- Intermediate shaft of a small open gearbox that drives one wheel of a race car.
- Turns on a fixed 2.5 mm steel pin between two flat walls 15 mm apart. Distances below run from the first wall.
- Drives a 36-tooth acetal gear: module 0.5, 20°, profile shift −0.3, teeth from 5 to 8 mm, axes 12 mm apart.
- Carries a second acetal gear, 3 mm wide with a 4.42 mm bore, which starts at 9 mm and must turn with it. The motor's pinion drives this gear, 36 teeth at module 0.5, on the side opposite the first gear.
- Room: walls above and below, 10 mm from the axis.
- Torque up to 0.02 N m at stall; about 2,800 rpm when running.
- No lubrication system. Two a year.

Axes 12 mm apart and a 36-tooth mate at module 0.5 leave 12 teeth for this one. Twelve teeth at 20° would be undercut, so I shift the profile by +0.3, which also matches the mate's −0.3.

I turn the blank from free-cutting brass and hob the teeth on it. Brass runs well against acetal, and on a steel pin if it is oiled. Dry, it would wear, so the pin gets a drop of light oil by hand at assembly and before each day's racing. The bore is 2.55 mm, and at 14.6 mm the shaft has 0.4 mm of end play between the walls. The teeth are 4.5 mm wide, against the mate's 3 mm, so the mesh stays covered as the shaft floats.

The shank is 4.5 mm, a 0.08 mm press in the second gear, which seats against the ends of the teeth. The root is 5.05 mm across, so the hob passes clear of the shank, and 1.25 mm of brass remains under the teeth. At stall the teeth push the shaft the same way with 6.7 N at the first gear and 2.2 N at the second. On the pin, about 9 N over 2.5 × 14.6 mm is only 0.25 MPa.

The part in CadQuery (millimetres):

```python
"""Lay pinion. z = 0 is its end by the first wall, 0.2 mm from that wall when the end play is shared equally."""

from math import acos, cos, pi, radians, sin, tan
import cadquery as cq

LEAD_IN = 0.3
KNUCKLE_IN = 6.5
BRIDGE_END = 21.5
MODULE = 0.5
PINION_TEETH = 12
SHIFT = 0.3
BACKLASH = 0.04
PINION_W = 4.5
LAY_PIN_D = 2.5
LAY_SHANK_D = 4.5
LAY_PLAY = 0.2
LAY_L = BRIDGE_END - KNUCKLE_IN - 2 * LAY_PLAY
LAY_TEETH_AT = 4.3
LAY_BORE = LAY_PIN_D + 0.05


def gear(plane, teeth, shift):
    """Involute teeth of 20 degrees, the first on +x."""
    angle, pitch_r, tip = radians(20), MODULE * teeth / 2, MODULE * (teeth + 2 + 2 * shift) / 2
    base, root = pitch_r * cos(angle), tip - 2.25 * MODULE
    half = (MODULE * (pi / 2 + 2 * shift * tan(angle)) - BACKLASH) / (2 * pitch_r) + tan(angle) - angle
    middle = (base + tip) / 2

    def flank(r, tooth, side):
        roll = acos(base / max(r, base))
        turn = 2 * pi * tooth / teeth + side * (half - tan(roll) + roll)
        return r * cos(turn), r * sin(turn)

    outline = plane.moveTo(*flank(root, 0, -1))
    for k in range(teeth):
        if k > 0:
            outline = outline.lineTo(*flank(root, k, -1))
        outline = (
            outline.lineTo(*flank(base, k, -1))
            .threePointArc(flank(middle, k, -1), flank(tip, k, -1))
            .lineTo(*flank(tip, k, 1))
            .threePointArc(flank(middle, k, 1), flank(base, k, 1))
            .lineTo(*flank(root, k, 1))
        )
    return outline.close()


def make_lay_pinion():
    shank = cq.Workplane("XY").circle(LAY_SHANK_D / 2).extrude(LAY_L).edges("%CIRCLE").chamfer(LEAD_IN)
    teeth = gear(cq.Workplane("XY", origin=(0, 0, LAY_TEETH_AT)), PINION_TEETH, SHIFT).extrude(PINION_W)
    return (
        shank.union(teeth)
        .faces(">Z")
        .workplane(origin=(0, 0, LAY_L))
        .hole(LAY_BORE)  # runs on its pin
        .faces("<Z or >Z")
        .edges(cq.selectors.RadiusNthSelector(0))
        .chamfer(LEAD_IN)
    )


result = make_lay_pinion()
```
